Two body-heat sensors guard the lamp side of a UV robot. They must look over freezers and pallets from the top of its tower, and this part carries them.

Requirements, from the centreline of the top rail's upper face, 1,910 mm above the floor, with y outward:
1. The rail is 40 mm wide and has an 8 mm slot along its centreline for M6 slot nuts.
2. A lamp guard beside the sensors has its face at y = 108. It must not block their view.
3. Each sensor has an M22 thread 20 mm long, a 28 mm flange and a dome standing 9 mm proud. It sees a cone of 110 degrees.
4. Together they must cover 180 degrees on that side.
5. Sensor axes stay at least 1,850 mm above the floor.
6. A hand may pull down on the outer end with 50 N.

10 a year, for indoor use.

Two cones of 110 degrees cover 180 if each sensor is turned 35 degrees from straight out. I therefore use one plate with two ears bent down at that splay, laser-cut from 2 mm 5052.

The ears' faces are centred 103 mm out. The tips of the domes then reach about 110 mm, just past the guard's face, so they can look along it. Each ear is 40 mm wide and reaches 40 mm below the rail's top, with a 22.4 mm hole 22 mm down. That puts the sensor axes 1,888 mm above the floor.

The plate is 100 mm wide, with two 6.6 mm holes 60 mm apart over the slot. Pulling with 50 N at the ears' outermost corners, 94 mm beyond the rail's edge, bends it to about 71 MPa and moves the end by 3 mm. It springs back, as the sheet yields near 190 MPa.

The part in CadQuery (millimetres):

```python
"""Top sensor bracket. It lies on the top rail, +y outward; a sensor hangs in each of its two ears."""

import cadquery as cq

BOTH = (-1, 1)
CLEAR = {3: 3.4, 4: 4.5, 5: 5.5, 6: 6.6, 8: 9}
SKIRT_FITTING_D = 22
PERCH_T = 2
PERCH_BACK = 15
PERCH_SCREWS = [(s * 30, 0) for s in BOTH]
PERCH_EAR, PERCH_EAR_AT, PERCH_SPLAY, PERCH_DROP = (40, 40), (36, 103), 35, 22

PERCH_EARS = [cq.Location((s * PERCH_EAR_AT[0], PERCH_EAR_AT[1], 0), (0, 0, 1), -s * PERCH_SPLAY) for s in BOTH]

t, (w, h) = PERCH_T, PERCH_EAR
front = [(ear * cq.Location((s * w / 2, -2 * t, 0))).toTuple()[0][:2] for ear in PERCH_EARS for s in BOTH]

bracket = (
    cq.Workplane("XY")
    .polyline([(front[0][0], -PERCH_BACK), (front[-1][0], -PERCH_BACK), *front[::-1]])
    .close()
    .extrude(t)
    .edges("|Z")
    .edges("<Y")
    .fillet(4)
    .faces(">Z")
    .workplane(origin=(0, 0, 0))
    .pushPoints(PERCH_SCREWS)
    .hole(CLEAR[6])
)

# One ear, bent down from the plate, with its sensor hole
folded = (
    cq.Workplane("YZ")
    .moveTo(-4 * t, 0)
    .lineTo(-2 * t, 0)
    .tangentArcPoint((t, -t))
    .lineTo(-t, -h)
    .lineTo(0, -h)
    .lineTo(0, -t)
    .tangentArcPoint((-2 * t, 2 * t))
    .lineTo(-4 * t, t)
    .close()
    .extrude(w / 2, both=True)
    .faces("<Z")
    .edges("|Y")
    .fillet(4)
    .cut(cq.Workplane("XZ", origin=(0, 0, -PERCH_DROP)).circle(SKIRT_FITTING_D / 2 + 0.2).extrude(t))
)

for ear in PERCH_EARS:
    bracket = bracket.union(cq.Workplane(obj=folded.val().moved(ear)))

result = bracket
```
